Needed 40 times a year: a lid for a drone's petrol tank, opened and shut by hand in the field. The tank's neck has an M50 × 3 outside thread, 20 mm long from its top, and a 38 mm bore; a nitrile gasket, 51.2 mm across and 2.4 mm thick, must stay in the lid when it is off. A roll-over vent with an M6 thread, its 12 mm body reaching 14 mm into the neck, goes through the middle, and the craft's outer cover, with a 62 mm hole and its crown 25 mm below the neck's top, has to lift off over the shut lid.

Petrol, a coarse thread and a lid worked by hand suit acetal: it resists fuel and slides without grease. Forty a year don't pay for a mould with an unscrewing core, so the cap is turned from bar in two settings.

The cover's hole sets the outside: 60 mm leaves 1 mm all round. Over the M50 thread that gives 5 mm of wall. The cap is 24 mm high, so its rim stays above the cover's crown.

Inside, 13 mm of thread give about four turns. Above it a 5 mm relief of 50.6 mm diameter lets the threading tool run out and grips the 51.2 mm gasket, which therefore stays in. The top is 6 mm thick, enough for six turns of the vent's M6 thread. The outside is left plain, with broken edges; wet gloves will find it less easy to grip than a ribbed one.

The part in build123d (millimetres):

```python
"""Filler cap. z = 0 at its open end. M50 x 3 inside, with a relief that holds the gasket; the vent valve screws into its top."""

from build123d import *

NECK_D = 50
FILLER_D = 60
FILLER_H = 24
FILLER_TOP = 6
FILLER_RELIEF = 5
VENT_THREAD = 6


def half_section(points):
    """A closed outline of (radius, z) points, to be revolved about Z."""
    with BuildSketch(Plane.XZ) as outline:
        with BuildLine():
            Polyline(*points, close=True)
        make_face()
    return outline.sketch


FILLER_RECESS = FILLER_H - FILLER_TOP

with BuildPart() as cap:
    relief = FILLER_RECESS - FILLER_RELIEF
    revolve(half_section([(NECK_D / 2 + 0.5, 0), (FILLER_D / 2 - 1, 0), (FILLER_D / 2, 1), (FILLER_D / 2, FILLER_H - 2), (FILLER_D / 2 - 2, FILLER_H),
                          (VENT_THREAD / 2, FILLER_H), (VENT_THREAD / 2, FILLER_RECESS), (NECK_D / 2 + 0.3, FILLER_RECESS), (NECK_D / 2 + 0.3, relief),
                          (NECK_D / 2, relief), (NECK_D / 2, 0.5)]), Axis.Z)

result = cap.part
```
